A small drone has two rotors that turn clockwise seen from above, each with two separate blades. This is the blade for those rotors.

Each blade swings freely on a 3 mm steel shoulder, 7 mm from the rotor axis. Between the seat and the screw head there is 2.35 mm of height. Rotation has to pull the blade straight, and for packing it is pushed aside by hand.

One rotor makes 2.2 N of thrust at 9,700 rpm, and hovers at 7,300 rpm on 1.3 N. The motor gives 0.027 N m at peak. The aircraft's nose begins 93 mm from the rotor axis, so stay within 90 mm.

Learners will hit furniture and fingers. It flies in dry air from 0 to 35 °C. Annual quantity: 80,000.

Learners' blades must bend before they shatter, so I choose impact-modified PA6, injection moulded. Plain PA6 turns brittle in dry, cold air.

The tip is 76 mm from the pivot, which makes an 83 mm rotor radius. The chord is widest, 18.6 mm, about a third of the way out. Pitch is 21 degrees there and falls to 8 at the tip, because the tip moves faster. Toward the pivot the blade flattens into its eye. Thickness falls from 2 mm at the root to 0.8 mm at the tip, and the outer blade's edges are 0.6 mm thick, so they fill in the mould and aren't sharp. At speed they still cut fingers: at 9,700 rpm the tip moves at 0.083 × 1,016 = 84 m/s, and on a bare rotor nothing guards it. Before learners fly, each rotor needs a clip-on guard ring, which I ask of the arms' designer: level with the blades, 86 mm in inner radius and at most 90 mm in outer radius, and off for packing. That leaves 3 mm to the blade tips and 3 mm to the nose. At 10 g or less, a ring raises the hover thrust from 1.3 to 1.4 N, of the 2.2 N that a rotor makes. The ring stops knocks from the side only: fingers can still reach the blades from above and below, so hands must stay away until the rotors stand still.

The eye is 7.2 mm across and 2.2 mm thick, with a 3.15 mm hole. That leaves 0.15 mm of play both ways, so the blade swings freely.

At this grade's 1.1 g/cm³ the blade weighs about 1.35 g, with its centre of mass 40 mm from the rotor axis. At 9,700 rpm it pulls 0.00135 × 0.040 × 1,016² = 56 N. Over the eye's 8.9 mm² that is 6 MPa on average.

The model, in FreeCAD:

```python
"""Blade B, of impact-modified PA6. The rotor's guard ring is a piece of its own, still to be designed, and must clear the tip by 3 mm."""

import math
import FreeCAD as App
import Part
from FreeCAD import Vector

PIVOT_D = 3
EYE_D, EYE_T, END_PLAY = 7.2, 2.2, 0.15
BLADE = [(1.8, 2.6, -2.6, 0, 2, 1.7), (7, 4, -4.2, 6, 1.9, 1), (14, 7.3, -7.6, 19, 1.7, 0.6), (24, 8.6, -10, 21, 1.5, 0.6), (38, 8.2, -10.3, 15, 1.3, 0.6),
         (52, 7, -9, 12, 1.1, 0.6), (66, 5.2, -6.6, 9.5, 1, 0.6), (73, 3.8, -4.9, 8.5, 0.9, 0.6), (76, 2, -3.6, 8, 0.8, 0.6)]


def slope(degrees):
    return math.tan(math.radians(degrees))


def faired(rows, count):
    """Rows at even steps of their first value, on a curve that never overshoots the given ones."""
    steps = [b[0] - a[0] for a, b in zip(rows, rows[1:])]
    rates = [[(v - u) / h for u, v in zip(a, b)] for a, b, h in zip(rows, rows[1:], steps)]
    slopes = [rates[0], *([2 * p * q / (p + q) if p * q > 0 else 0 for p, q in zip(a, b)] for a, b in zip(rates, rates[1:])), rates[-1]]
    out = []
    for i in range(count):
        s = rows[0][0] + i * sum(steps) / (count - 1)
        k = max(j for j in range(len(steps)) if rows[j][0] <= s)
        t, h = (s - rows[k][0]) / steps[k], steps[k]
        out.append([(1 + 2 * t) * (1 - t) ** 2 * a + t * (1 - t) ** 2 * h * p + t * t * (3 - 2 * t) * b + t * t * (t - 1) * h * q
                    for a, b, p, q in zip(rows[k], rows[k + 1], slopes[k], slopes[k + 1])])
    return out


def blade_rows():
    return faired(BLADE, 26)


def make_blade_a():
    """Turns anticlockwise seen from above; the pivot is the origin. Flat underneath, thickest a third behind the leading edge."""
    sections = []
    for x, lead, trail, pitch, thick, land in blade_rows():
        def point(share, z):
            y = lead + share * (trail - lead)
            return Vector(x, y, y * slope(pitch) + z)

        back = [point(share, land / 2 + hump * (thick - land) * (0.5 if x < EYE_D / 2 else 1)) for share, hump in ((0, 0), (0.15, 0.72), (0.36, 1), (0.68, 0.66), (1, 0))]
        under = [back[-1], point(1, -land / 2), point(0, -land / 2), back[0]]
        curve = Part.BSplineCurve()
        curve.interpolate(Points=back, Parameters=[0, 0.15, 0.36, 0.68, 1])
        sections.append(Part.Wire([curve.toShape(), *(Part.LineSegment(a, b).toShape() for a, b in zip(under, under[1:]))]))
    blade = Part.makeLoft(sections, True, False, False, 8)
    eye = Part.makeCylinder(EYE_D / 2, EYE_T, Vector(0, 0, -EYE_T / 2))
    hole = Part.makeCylinder((PIVOT_D + END_PLAY) / 2, EYE_T + 2, Vector(0, 0, -EYE_T / 2 - 1))
    return blade.fuse(eye).removeSplitter().cut(hole)


result = make_blade_a().mirror(Vector(0, 0, 0), Vector(0, 1, 0))
Part.show(result)
```
